- Front plate of a welded centrifugal fan wheel that moves 1,100 m³/h of filtered air at 2,850 rpm. Air enters through its middle.
- Datum: the wheel's axis.
- Twelve flat steel blades, 2 mm thick and 88 long. Each starts at radius 94 and leaves the circle there at 28° to the tangent. The blade tips reach radius 157.
- Each blade has a tab 40 mm long at the middle of its length, standing 2 mm beyond its edge.
- A fixed inlet cone, 171.5 mm in outside diameter at this plate, reaches through the middle. It needs close to 3 mm of running gap all round.
- The wheel is balanced afterwards.
- 500 a year.

Flat blades allow a flat shroud, so this is a plain laser-cut disc that needs no forming tool. It is 2 mm S235, which welds easily, and it is zinc-plated with the finished wheel.

The outside diameter is 315 mm, just beyond the blade tips. The eye is 177 mm, which leaves about 2.8 mm round the cone. A wider gap would let more air leak back from the wheel's rim to its inlet.

Twelve slots of 2.2 x 40.4 mm take the tabs with 0.2 and 0.4 mm of play. They set each blade's place and angle without a jig. The tabs end flush with the outer face and are welded there, outside the air passage. About 20 mm of plate remains inside and outside the slots.

At a rim speed of 47 m/s the hoop stress is about 7,850 x 47² = 17 MPa. The plate also carries half the blades' mass, 0.43 kg against its own 0.82 kg, which brings this to about 26 MPa. The slots leave 38 of its 69 mm of width, so allow 26 x 69 / 38 = 47 MPa. That is a fifth of the 235 MPa at which S235 yields, so 2 mm is ample.

CAD program (CadQuery, mm):

```python
"""Impeller shroud."""

import cadquery as cq

STOUT = 2
IMPELLER = 315
EYE = 177
BLADES = 12
BLADE_L = 88
BLADE_TAB = 40
BLADE_ROOT = 94
BLADE_ENTRY = 28

bore = EYE
t = STOUT

slot = (
    cq.Workplane("XY")
    .box(STOUT + 0.2, BLADE_TAB + 0.4, t, centered=(True, True, False))
    .translate((STOUT / 2, BLADE_L / 2, 0))
    .rotate((0, 0, 0), (0, 0, 1), -BLADE_ENTRY)
    .val()
)
slots = (
    cq.Workplane("XY")
    .polarArray(BLADE_ROOT, 0, 360, BLADES)
    .eachpoint(lambda loc: slot.moved(loc))
)

result = (
    cq.Workplane("XY")
    .circle(IMPELLER / 2)
    .circle(bore / 2)
    .extrude(t)
    .cut(slots)
)
```
